Design the tray that carries a drone's battery on two rails. Coordinates are in mm from the craft's centre, x sideways and y aft.

- Battery: 72 wide, 190 long, 1.55 kg, centred at y = 41, on a foam pad.
- Two straps, 20 wide, pass under the tray and over the battery, centred at y = -6 and 111.
- An end stop at each end of the battery is held from below by 2.2 mm tapping screws at x = ±18, y = -58.5 and 140.5.
- Rail clamps under the tray: flat tops 25 wide and 6 long, at x = ±57 and y = 14, 58 and 142. Each has M3 threads 9 to each side of its middle.
- Landing load: three times the battery's weight, 46 N.
- Low mass matters. Dry outdoor use.
- 200 a year.

Everything the tray touches is flat, so a routed sheet does the job. Phenolic laminate is light and doesn't conduct beside a large battery. I make it 2 mm thick.

The body is 90 mm wide and runs from y = -76 to 149, far enough to carry both stops. At the three clamp rows, ears 14 mm long widen it to 142 mm, to take the clamps' screws. The straps pass clear of the ears; the front one ends just where an ear's fillet begins.

Four windows of 44 by 34 mm take out about 16 g. The cross bars left between and beyond them add up to 89 mm of width. Spread evenly over these, the battery's 46 N across the 96 mm between the inner screws would bend the sheet to about 12 MPa.

The front 68 mm of the battery overhangs the first clamps. There the strapped pack, not the sheet, gives the stiffness.

The part in build123d (millimetres):

```python
"""Battery tray."""

from build123d import *

CLEAR = {2: 2.4, 2.5: 2.9, 3: 3.4}
SHEET_T = 2
RAIL_X = 57
RING_FOOT_W = 25
RING_SCREWS = 18
TRAY_CLAMP_Y = (14, 58, 142)
TRAY_W = 90
TRAY_Y = (-76, 149)
TRAY_EAR = 14
TRAY_WINDOW, TRAY_WINDOW_Y = (44, 34), (-36, 16, 68, 116)
BATTERY = (72, 190, 66)
BATTERY_Y = 41
PACK_STOP, PACK_STOP_SCREWS, PACK_PLAY = (50, 8, 10), 36, 0.5  # a block at each end of the battery
BASE = (Align.CENTER, Align.CENTER, Align.MIN)
DOWN = (0, 0, -1)
SIDES = (1, -1)


def hole(at, along, d, depth):
    return {"at": list(at), "along": list(along), "d": d, "depth": depth}


def through(points, d, top):
    return [hole((x, y, top), DOWN, d, top) for x, y in points]


def drill(holes):
    """Cuts the holes from the piece that is being built."""
    for h in holes:
        with Locations(Plane(tuple(h["at"]), z_dir=tuple(h["along"]))):
            Cylinder(h["d"] / 2, h["depth"], align=BASE, mode=Mode.SUBTRACT)
            if "tap" in h:
                Cylinder(h["tap"] / 2, h["tap_depth"], align=BASE, mode=Mode.SUBTRACT)


def corners(sketch):
    """The vertices at which a sketch's outline has a kink."""
    found = []
    for v in sketch.vertices():
        ways = [e % (0 if (e @ 0 - Vector(v)).length < 1e-5 else 1) for e in sketch.edges() if min((e @ 0 - Vector(v)).length, (e @ 1 - Vector(v)).length) < 1e-5]
        if len(ways) == 2 and abs(ways[0].dot(ways[1])) < 0.999:
            found.append(v)
    return found


TRAY_SCREWS = [(s * RAIL_X + i * RING_SCREWS / 2, y) for s in SIDES for y in TRAY_CLAMP_Y for i in SIDES]
PACK_STOP_Y = [BATTERY_Y + s * (BATTERY[1] / 2 + PACK_PLAY + PACK_STOP[1] / 2) for s in SIDES]
PACK_STOP_POINTS = [(s * PACK_STOP_SCREWS / 2, y) for y in PACK_STOP_Y for s in SIDES]
TRAY_HOLES = through(TRAY_SCREWS, CLEAR[3], SHEET_T) + through(PACK_STOP_POINTS, CLEAR[2], SHEET_T)

with BuildPart() as tray:
    with BuildSketch() as outline:
        with Locations((0, sum(TRAY_Y) / 2)):
            Rectangle(TRAY_W, TRAY_Y[1] - TRAY_Y[0])
        with Locations([(0, y) for y in TRAY_CLAMP_Y]):
            Rectangle(2 * RAIL_X + RING_FOOT_W + 3, TRAY_EAR)
        fillet(corners(outline.sketch_local), 3)
        with Locations([(0, y) for y in TRAY_WINDOW_Y]):
            RectangleRounded(*TRAY_WINDOW, 6, mode=Mode.SUBTRACT)
    extrude(amount=SHEET_T)
    drill(TRAY_HOLES)

result = tray.part
```
